A thin tube brings a robot joint's output rotation up through a circuit board, and this part puts a magnetic ring on the tube's end and runs it in a bearing. Heights count from the board's top face: the tube, 10 mm outside and 8 mm inside, ends at 6.4 mm give or take 0.6; the ring, bore 16 mm and 1.5 mm thick, must stand 1.4 mm above the board, set at assembly; and the bearing, 15 × 21 × 4 mm, sits from 4 to 8 mm in a bridge that is fitted last. Four thin wires leave the tube here and twist as the joint turns, the part must come off again so the board can be changed, and the shop needs 300 a year.

The tube's end varies by 0.6 mm but the ring's gap may not, so the hub must slide and then lock. Its 10.03 mm bore slides on the tube while a feeler gauge sets the gap. The bore is deep enough to leave 0.6 mm over the tube's end, and the collar stops 0.6 mm short of the bearing.

An M2 set screw locks it. It enters at 4.8 mm, under the bearing, through the 2.5 mm wall. A 2 mm long screw sinks below the 14.99 mm journal, so the bearing still slides over it. With the bridge off, the screw is in reach again.

The ring is bonded on a 15.96 mm seat against a small collar. At the top the bore closes to 8 mm with a 0.8 mm round, so the wires bend over a smooth mouth and not over the tube's cut edge.

Loads are slight, so it is 6061, turned from bar.

The part in OpenSCAD (millimetres):

```openscad
// Encoder hub. The board's top face, from which the brief counts heights, lies at z = 18.6.

$fn = 96;
eps = 0.2;

CLOSE = 0.03;
LOCATE = 0.01;
BOND = 0.04;
JOURNAL = 15;
CABLE_TUBE = 10;
CABLE_BORE = 8;
BRIDGE_THICK = 4;
SUPPORT_THICK = 2;
SPACER = 4;
BOARD_THICK = 1.6;
HUB_SCREW_ANGLE = 180;
RING_BORE = 16;
RING_THICK = 1.5;
READER_HEIGHT = 0.9;  // no part that faces a ring is taller than its reader
READING_GAP = 0.5;
RING_GAP = READER_HEIGHT + READING_GAP;
HUB_FLOAT = 0.6;
FLOOR_Z = 11;
BOARD_Z = FLOOR_Z + SUPPORT_THICK + SPACER;
OUTPUT_RING_Z = BOARD_Z + BOARD_THICK + RING_GAP;
BRIDGE_Z = BOARD_Z + BOARD_THICK + SPACER;
HUB_END_Z = BRIDGE_Z + BRIDGE_THICK;
TUBE_END_Z = HUB_END_Z - 1 - HUB_FLOAT;

// Carries the output encoder's ring, and rounds the cable tube's mouth. It slides on the tube
// and in its bearing, and is locked over a feeler gauge.
module encoder_hub_profile() {
    seat = (RING_BORE - BOND) / 2;
    journal = (JOURNAL - LOCATE) / 2;
    bore = (CABLE_TUBE + CLOSE) / 2;
    back = OUTPUT_RING_Z + RING_THICK;
    collar = BRIDGE_Z - HUB_FLOAT;
    roof = TUBE_END_Z + HUB_FLOAT;
    chamfer = 0.3;
    mouth = 0.8;  // radius of the cable tube's mouth

    polygon(concat(
        [
            [bore, OUTPUT_RING_Z + chamfer],
            [bore + chamfer, OUTPUT_RING_Z],
            [seat - chamfer, OUTPUT_RING_Z],
            [seat, OUTPUT_RING_Z + chamfer],
            [seat, back],
            [seat + 0.6, back],
            [seat + 0.6, collar],
            [journal, collar],
            [journal, HUB_END_Z - chamfer],
            [journal - chamfer, HUB_END_Z]
        ],
        [for (i = [0:24]) let (a = 90 + i * 90 / 24)
            [CABLE_BORE / 2 + mouth + mouth * cos(a), HUB_END_Z - mouth + mouth * sin(a)]],
        [
            [CABLE_BORE / 2, roof],
            [bore, roof]
        ]
    ));
}

// The set screw, sunk under the bearing, lets the hub come off, and the board after it.
module encoder_hub_hole(d = 2, depth = 4.5) {
    rotate([0, 0, HUB_SCREW_ANGLE])
        translate([JOURNAL / 2, 0, BRIDGE_Z + 0.8])
            rotate([0, 90, 0])
                translate([0, 0, -depth])
                    cylinder(d = d, h = depth + eps);
}

difference() {
    rotate_extrude() encoder_hub_profile();
    encoder_hub_hole();
}
```
